Each steered front wheel of a mower hangs on an upright shaft, which also drops 6 mm when the machine is lifted. Datum: top of the wheel carrier's head, z up.

- Carrier: head 4 mm thick, hole of 16, four M4 screws from below on a circle of 30.
- Lip seal for 22 mm at z 8 to 13.
- A bearing's inner ring, bore 20, stops the rise at z 20.
- Acetal steering sleeve: bore 15.15 before bearings and a magnet are pressed onto it, up to z 56, with a flat 6.6 mm from the axis above z 34. It turns the shaft with up to 2.5 Nm.
- A ring magnet, bore 15 and 4 high, sits at z 62 to 66 under a DIN 471 circlip for 15 mm.
- A round plug of 9 mm must pass through lengthwise.
- 122 N in any direction at the ground, 129 mm below.
- Mud and water below the seal.
- Two per machine, 4,000 a year.

Seal, slide and flange must share one axis, so I turn the piece from stainless 303 bar, with the sliding shank and seal land in one chucking.

A flange of 40 x 4 mm takes the carrier's four screws in M4 threads, and a 3 mm pilot centres it. The 22 mm land runs up to z 19. Raised or dropped by 6 mm, the seal always finds full diameter. Its shoulder at z 20 meets the bearing.

The shank is 14.94 mm, about 0.2 free in the sleeve as made and 0.1 once the pressed-on rings have narrowed it, so it drops by its own weight. A milled flat 6.5 mm from the axis lets it slide while it is steered. The 10 mm bore passes the plug and leaves 1.5 mm of wall under the flat.

At the lower bearing the blow gives 122 N × 152.5 mm = 18.6 Nm, or 71 MPa in the round section. The steel yields at about 240. The circlip's groove starts at z 66, and the end stands 3 mm above that.

The part in build123d (millimetres):

```python
"""Spindle."""

import math
from build123d import *

CUT = Mode.SUBTRACT
FRONT_R = 54
HEAD_TOP = 75
SPINDLE_PILOT, SPINDLE_FLANGE_D, SPINDLE_FLANGE, SPINDLE_PCD, SPINDLE_BORE = 16, 40, 4, 30, 10
SPINDLE_Z = FRONT_R + HEAD_TOP
WHEEL_DROP, SPINDLE_D, SPINDLE_FLAT, SPINDLE_FLAT_Z, SEAL_LAND_D = 6, 15, 6.5, 162, 22
LOWER_BEARING_Z = 149
SLEEVE_TOP = 185
STEER_MAGNET = (28, 4)
STEER_CLIP_D, STEER_CLIP_Z = 14.3, SLEEVE_TOP + WHEEL_DROP + STEER_MAGNET[1]  # DIN 471 groove for a shaft of 15
SPINDLE_TOP = STEER_CLIP_Z + 3


def outline(corners, plane=Plane.XY):
    """A closed wire through corners (u, v) or (u, v, radius)."""
    points, bends = [Vector(c[0], c[1]) for c in corners], []
    for k, (point, corner) in enumerate(zip(points, corners)):
        back, on = (points[k - 1] - point).normalized(), (points[(k + 1) % len(points)] - point).normalized()
        radius, half = corner[2] if len(corner) > 2 else 0, math.radians(back.get_angle(on)) / 2
        reach = radius / math.tan(half)
        bends.append([point + back * reach, point + (back + on).normalized() * (radius / math.sin(half) - radius), point + on * reach] if radius else [point])
    bends, edges = [[plane.from_local_coords(p) for p in bend] for bend in bends], []
    for bend, following in zip(bends, bends[1:] + bends[:1]):
        edges += [Edge.make_three_point_arc(*bend)] if len(bend) > 1 else []
        edges.append(Edge.make_line(bend[-1], following[0]))
    return Wire(edges)


def whole(half):
    """A plan from its left half."""
    return half + [(x, -y, r) for x, y, r in reversed(half)]


def oblong(length, width, radius=0, x=0, y=0):
    return whole([(length / 2, width / 2, radius), (-length / 2, width / 2, radius)]) if not (x or y) else [(u + x, v + y, r) for u, v, r in oblong(length, width, radius)]


def prism(corners, start, end, plane=Plane.XY):
    return Solid.extrude(Face(outline(corners, plane.offset(start))), plane.z_dir * (end - start))


def turned(profile):
    """A profile (r, z), revolved about z."""
    return Solid.revolve(Face(outline(profile, Plane.XZ)), 360, Axis.Z)


def pin(start, end, d, end_d=None):
    """A boss, peg or core pin between two points, drafted from d to end_d."""
    way = Vector(end) - Vector(start)
    plane = Plane(origin=start, z_dir=way)
    return Solid.make_cone(d / 2, end_d / 2, way.length, plane) if end_d else Solid.make_cylinder(d / 2, way.length, plane)


def post(z0, z1, d, end_d=None):
    return pin((0, 0, z0), (0, 0, z1), d, end_d)


def bores(spots, z0, z1, d):
    with Locations(*spots):
        add(post(z0, z1, d), mode=CUT)


def circle_of(radius, count, start=0):
    return [(radius * math.cos(a), radius * math.sin(a)) for a in (math.radians(start + 360 * k / count) for k in range(count))]


bore, flange, pilot, land, r = SPINDLE_BORE / 2, SPINDLE_FLANGE_D / 2, SPINDLE_PILOT / 2 - 0.02, SEAL_LAND_D / 2, SPINDLE_D / 2 - 0.03
shoulder, flat, clip, top = (z - SPINDLE_Z for z in (LOWER_BEARING_Z, SPINDLE_FLAT_Z, STEER_CLIP_Z, SPINDLE_TOP))
with BuildPart() as spindle:
    add(turned([(bore + 1, -3), (pilot - 0.5, -3), (pilot, -2.5), (pilot, 0), (flange, 0), (flange, SPINDLE_FLANGE), (land, SPINDLE_FLANGE), (land, shoulder - 1), (land - 0.3, shoulder),
                (r, shoulder), (r, clip), (STEER_CLIP_D / 2, clip), (STEER_CLIP_D / 2, clip + 1.1), (r, clip + 1.1), (r, top - 0.5), (r - 0.5, top), (bore, top), (bore, -2)]))
    add(prism(oblong(4, 14, x=SPINDLE_FLAT + 2), flat, top), mode=CUT)
    bores(circle_of(SPINDLE_PCD / 2, 4, 45), 0, SPINDLE_FLANGE, 4)

result = spindle.part
```
